- Outer shell of a small hydraulic cylinder; the space between it and the pressure barrel is the oil tank. No pressure.
- Datum: the cylinder's axis at the top of its base block; heights go up from there.
- Block: 80 wide, flat on top. A strainer stands on it and reaches 33.3 from the axis.
- Barrel: 45 outside.
- Cap: a 67.6 spigot enters the shell. Its 73 flange stops at height 538 and presses on a rubber gasket, 4.8 thick when free, which wants a squeeze of about a sixth.
- Lowering valve's sleeve, 21.9 diameter: rear, height 446. Filler boss, 21.9: right side, height 476.
- Pedal bracket: rear, heights 112 to 183, 20 wide. It pulls up with 2.2 kN, 26.5 outside the shell.
- The ram takes 0.22 litre. Pump parts begin 70 behind the axis.
- Outdoors; 3,000 a year.

This is a tank wall that also carries the pedal's bracket. Mild steel tube, S235, welds well and does both, and 73 x 2.5 fits every neighbour. Its 68 mm bore centres the cap's spigot and clears the strainer by 0.7 mm. Its outside matches the cap's flange and leaves 3.5 mm of block on each side for the weld.

The ring round the barrel has 2,041 mm² of area. Up to the filler's centre that is about 0.97 litre, over four times what the ram takes, so the pump's inlet stays covered.

The length is 534 mm. That leaves 4 mm under the cap's flange and squeezes the 4.8 mm gasket by a sixth.

Two 22 mm holes take the sleeve and the boss with 0.05 mm of play all round, so they locate themselves for welding. The tube is sawn and drilled; after welding it is powder coated.

The part in CadQuery (millimetres):

```python
"""Jacket."""

import cadquery as cq

DECK_TOP = 190
BASE_T = 20
BASE_TOP = DECK_TOP + BASE_T
JACKET_D = 73
JACKET_WALL = 2.5
JACKET_TOP = 744
VALVE_Z = 656
BOSS_HOLE = 22
BREATHER_Z = 686

JACKET_HOLES = [("YZ", VALVE_Z - BASE_TOP), ("ZX", BREATHER_Z - BASE_TOP)]

result = (
    cq.Workplane("XY")
    .circle(JACKET_D / 2)
    .circle(JACKET_D / 2 - JACKET_WALL)
    .extrude(JACKET_TOP - BASE_TOP)
)
for plane, z in JACKET_HOLES:
    result = result.cut(
        cq.Workplane(plane, origin=(0, 0, z)).circle(BOSS_HOLE / 2).extrude(JACKET_D)
    )
```
